- Carries up to 10 slm of TEOS vapour in nitrogen from a furnace connection to a gas injector.
- Datum: centre of the injector cover's top face, z up.
- Lower end: a socket at x = -20, y = 10, 6.45 mm wide and 3.5 mm deep, with a 4.5 mm hole below it.
- Upper end: a face seal fitting, 43 mm long, with its sealing face at (222, 14, 188). Its weld end is 6.35 mm outside with a 4.6 mm bore.
- Heating tape will be wound on to 15.5 mm outside. The wound line passes upright through a 15.75 mm hole at z = 185.
- A purge tube crosses above, underside at z = 242.
- The vapour condenses when cool and must not pick up particles. Inside pressure is under 1 bar.
- 120 a year.

A single bent tube has no joints between socket and fitting where vapour could leak or collect. It is 316L, 6.35 x 0.9 mm. The 4.55 mm bore runs into the fitting's 4.6 mm and the socket's 4.5 mm almost without a step.

The line rises straight through the guide hole to z = 216 and turns level. Wound with tape, its top is at about 224, well under the purge tube. A second bend of about 10° at x = 66 aims it at the furnace connection.

Both bends have a 12 mm radius, so the bender needs one die. The last leg is cut 43 mm short to make room for the fitting. More than 110 mm of straight tube remains there for the clamp of an orbital welding head.

Electropolishing gives a smooth inside that holds fewer particles.

CAD program (CadQuery, mm):

```python
"""Vapour line. The injector cover's top face, the brief's datum, lies at z = 65 here."""

import cadquery as cq

BLOCK_H = 46
BLOCK_Z = 11
SOCKET_H = 3.5
COVER_T = 8
COVER_Z = BLOCK_Z + BLOCK_H
COVER_TOP = COVER_Z + COVER_T
LINE_D = 6.35
LINE_WALL = 0.9
LINE_R = 12
LINE_Z = COVER_TOP - SOCKET_H
VAPOUR_PORT = (-20, 10)
VAPOUR = [(*VAPOUR_PORT, LINE_Z), (*VAPOUR_PORT, 281), (66, VAPOUR_PORT[1], 281), (222, 14, 253)]
MALE_L = 43


def short(corners, back):
    """The line with its last leg cut back, to make room for a fitting."""
    end = cq.Vector(corners[-1])
    way = (cq.Vector(corners[-2]) - end).normalized()
    return [*corners[:-1], (end + way * back).toTuple()]


corners = VAPOUR
fitting = MALE_L
corners = short(corners, fitting)
d = LINE_D
wall = LINE_WALL
radius = LINE_R

path = cq.Wire.makePolygon([cq.Vector(*c) for c in corners]).fillet(radius)

result = (
    cq.Workplane("XY", origin=corners[0])
    .circle(d / 2)
    .circle(d / 2 - wall)
    .sweep(path)
)
```
